Outer shell of the spring unit on each side of a curtain robot; 200,000 a year, indoors. In mm from the unit's centre on the body's flat side: x outward, y across, z up.

- Body flat: 38.5 wide, round-ended, z −46.3 to 48.5.
- Spring box: four ears, outer faces at x 2.9, with 1.8 holes at y ±13.4, z ±15. It rises to x 7.2 within y ±10.8, z ±4.5.
- Slider: 18.6 wide, outer face x 4.3, moving between z −29.8 and 28.5. It presses outward with up to 26 N and must be guided. A fixed bar above it, to z 29.8, has the same outer face.
- Arm: 6.5 wide, outer face x 4.3, leaving upward at y 0.
- Finger tabs at both long edges: z ±7.15, out to x 5.3. Their tongues, x 4.7 to 6.25, reach in to y ±7 at z ±4.75 to ±7.15 and need backing.
- 29 N push on the face.
- Reach: x 10.

The rim follows the body's flat: a stadium 38.6 × 94.6 mm. A depth of 10 mm clears the box's highest part under a 1.5 mm wall. The face is gently crowned, with an 8 mm edge radius.

It is moulded in ABS and pulled outward. The openings for arm and tabs are notches in the rim, so the core forms them without side actions.

Ribs inside do the guiding. Those behind slider, bar and arm end at x 4.5, which leaves 0.2 mm for sliding. Those behind the tabs' tongues end at 6.35, 0.1 mm away, so the tabs can't tip.

Four bosses meet the ears, with 1.3 mm pilots for 1.6 mm tapping screws driven from the body side. The outer face stays unbroken, and the slider's thrust can't twist the cover off its box.

CAD program (FreeCAD, mm):

```python
"""Side cover."""

import math
import FreeCAD as App
import Part
from FreeCAD import Vector

WIDTH = 65
DRAFT = 0.6  # degrees, the least on deep moulded walls
SIDE = 22.5
SHORT_SCREW = 5
COVER_T, COVER_W, COVER_L, COVER_RISE = WIDTH / 2 - SIDE, 38.6, 94.6, 1
COVER_WALL = 1.5
COVER_EDGE_R, COVER_CROWN_R, COVER_CROWN_Z, SEAM = 8, 280, 2, 0.1
RIB_PITCH = 3.2
FOOT_LOW = -14
RETRACT = 3
SHANK_W = 6.5
BOX_Y = 10.8
BOX_Z = 31.8
BOX_END_WALL = 2
BOX_SIDE_X = 4.5
ROOM_Z = BOX_Z - BOX_END_WALL
EAR_Y = 13.4
EAR_Z = 15
EAR_X = 1.9
EAR_T = 1
COVER_SCREWS = [(side * EAR_Y, way * EAR_Z) for side in (1, -1) for way in (1, -1)]  # one in each ear, so that the slider's thrust can't twist the cover
COVER_SCREW_D = 1.6
COVER_PILOT_D = 1.3
SLIDE_PLAY, RAIL_Y = 0.2, 4.3
ARM_WAY = SHANK_W / 2 + 0.4
SLIDER_OUT = 4.3
TAB_H, TAB_OUT, TAB_R = 14.3, 5.3, 1.3
TAB_PLAY = 0.15
TONGUE_W = 2.4
TONGUE_T = 1.5
TONGUE_X = BOX_SIDE_X + SLIDE_PLAY
BOTH = (1, -1)


def rect(x, y0, y1, z0, z1):
    """A rectangle by its limits, at that x."""
    return Part.makePolygon([Vector(x, y0, z0), Vector(x, y1, z0), Vector(x, y1, z1), Vector(x, y0, z1), Vector(x, y0, z0)])


def stadium(x, r):
    """The cover's outline with end radius r, at that x."""
    half = (COVER_L - COVER_W) / 2
    low, high = COVER_RISE - half, COVER_RISE + half
    return Part.Wire([
        Part.LineSegment(Vector(x, r, low), Vector(x, r, high)).toShape(),
        Part.Arc(Vector(x, r, high), Vector(x, 0, high + r), Vector(x, -r, high)).toShape(),
        Part.LineSegment(Vector(x, -r, high), Vector(x, -r, low)).toShape(),
        Part.Arc(Vector(x, -r, low), Vector(x, 0, low - r), Vector(x, r, low)).toShape(),
    ])


def rib(y0, y1, z0, z1, end):
    """A rib from the cover's face down to x = end, with 1 degree of draft."""
    y0, y1 = sorted((y0, y1))
    z0, z1 = sorted((z0, z1))
    d = (COVER_T - end) * math.tan(math.radians(1))
    return Part.makeLoft([rect(COVER_T, y0, y1, z0, z1), rect(end, y0 + d, y1 - d, z0 + d, z1 - d)], True, True)


def cover_skin(inset=0):
    """The cover's outer body, or a surface that far under it: a stadium with a crowned face and a rounded edge."""
    start = -5
    slope = math.tan(math.radians(1))
    r = COVER_W / 2 + (SEAM - start) * slope - inset
    body = Part.makeLoft([stadium(start, r), stadium(start + 2 * COVER_T, r - 2 * COVER_T * slope)], True, True)

    crown_r = COVER_CROWN_R - inset
    a, b, c = [
        Vector(COVER_T - COVER_CROWN_R + crown_r * math.cos(math.radians(t)), -COVER_W, COVER_CROWN_Z + crown_r * math.sin(math.radians(t)))
        for t in (-30, 0, 30)
    ]
    profile = Part.Wire([Part.Arc(a, b, c).toShape(), Part.LineSegment(c, a).toShape()])
    body = body.common(Part.Face(profile).extrude(Vector(0, 2 * COVER_W, 0)))

    crown = max(body.Faces, key=lambda f: f.CenterOfMass.x)
    body = body.makeFillet(COVER_EDGE_R - inset, crown.Edges)
    return body.common(Part.makeBox(2 * COVER_T, 2 * COVER_W, 2 * COVER_L, Vector(SEAM, -COVER_W, -COVER_L)))


def cover_notches():
    """Openings in the cover's rim for both tabs and for the arm."""
    notches = []
    top = TAB_OUT + SLIDE_PLAY
    half = TAB_H / 2 + SLIDE_PLAY
    depth = COVER_W / 2 + 1 - BOX_Y
    for y in (BOX_Y, -BOX_Y - depth):
        box = Part.makeBox(top + 5, depth, 2 * half, Vector(-5, y, -half))
        edges = [e for e in box.Edges if e.BoundBox.XMin > top - 0.01 and e.BoundBox.YLength > depth - 0.01]
        notches.append(box.makeFillet(TAB_R + SLIDE_PLAY, edges))
    top = SLIDER_OUT + SLIDE_PLAY
    box = Part.makeBox(top + 5, 2 * ARM_WAY, COVER_L / 2, Vector(-5, -ARM_WAY, BOX_Z))
    edges = [e for e in box.Edges if e.BoundBox.XMin > top - 0.01 and e.BoundBox.ZLength > COVER_L / 2 - 0.01]
    notches.append(box.makeFillet(0.8, edges))
    return notches


rail = SLIDER_OUT + SLIDE_PLAY
ribs = []
for side in BOTH:
    ribs.append(rib(side * (RIB_PITCH / 2 - 0.6), side * (RIB_PITCH / 2 + 0.6), FOOT_LOW - RETRACT, COVER_L / 2, rail))  # rails behind the arm
    ribs.append(rib(side * (RAIL_Y - 0.6), side * (RAIL_Y + 0.6), -ROOM_Z - 0.5, ROOM_Z + 0.5, rail))  # rails behind slider and fixed bar
# rails behind the tabs' tongues
for side in BOTH:
    for way in BOTH:
        ribs.append(rib(side * RAIL_Y, side * COVER_W / 2, way * (TAB_H / 2 - TONGUE_W + 0.6), way * (TAB_H / 2 - 0.6), TONGUE_X + TONGUE_T + TAB_PLAY))
# bosses for the screws
boss_r = 1.1 * COVER_SCREW_D + 0.1
boss_l = COVER_T - EAR_X - EAR_T
for y, z in COVER_SCREWS:
    ribs.append(Part.makeCone(boss_r - boss_l * math.tan(math.radians(1)), boss_r, boss_l, Vector(EAR_X + EAR_T, y, z), Vector(1, 0, 0)))
frame = ribs[0].multiFuse(ribs[1:]).removeSplitter()
frame = frame.common(cover_skin(COVER_WALL / 2))

part = cover_skin().cut(cover_skin(COVER_WALL))
for notch in cover_notches():
    part = part.cut(notch)
part = part.fuse(frame).removeSplitter()
pilot_l = SHORT_SCREW + 0.8
for y, z in COVER_SCREWS:
    part = part.cut(Part.makeCone(COVER_PILOT_D / 2, COVER_PILOT_D / 2 - pilot_l * math.tan(math.radians(DRAFT)), pilot_l, Vector(EAR_X, y, z), Vector(1, 0, 0)))

result = part
Part.show(result)
```
